- Job: stands between a satellite's battery and the cold plate that carries it, one at each corner, and keeps heat in the battery.
- The four together may pass no more than 0.05 W/K, screws not counted.
- Battery side: a flat corner of 6 mm radius, with the screw hole at the centre of that radius.
- Plate side: an M4 thread in a rib, at the narrowest place in the middle of one 8 mm wide.
- The M4 tie screw goes through the part and clamps it with about 3.2 kN.
- The battery weighs 3 kg. At 20 g sideways, friction under the clamped corners must hold 590 N.
- Vacuum; the clamping force must last for years.
- Number: 24 a year.

Heat decides the material. A ring 12 mm across with a 4.5 mm bore and 5 mm high has a section of 97 mm². In phenolic laminate, at about 0.3 W/m K, it passes 0.006 W/K, so four pass 0.023 W/K, half of what is allowed. In aluminium each would pass about 3 W/K.

The 12 mm follow from the battery's corner, whose 6 mm radius is centred on the screw: the foot fills it and doesn't stick out. On the 8 mm rib about 72 mm² bear, so the clamp presses with 44 MPa, which the laminate takes where a soft plastic would creep. Four clamped feet hold about 4 x 3.2 kN x 0.15 = 1.9 kN sideways, against 590 N.

It is a plain ring, turned from rod, parted off and faced, so that all four are equally high.

The model, in CadQuery:

```python
"""Battery foot."""

import cadquery as cq

CLEAR = {2: 2.4, 3: 3.4, 4: 4.5, 5: 5.5, 6: 6.6}
PACK_FOOT_D, PACK_FOOT_H = 12, 5

outer = PACK_FOOT_D
inner = CLEAR[4]
length = PACK_FOOT_H

result = cq.Workplane("XY").circle(outer / 2).circle(inner / 2).extrude(length)
```
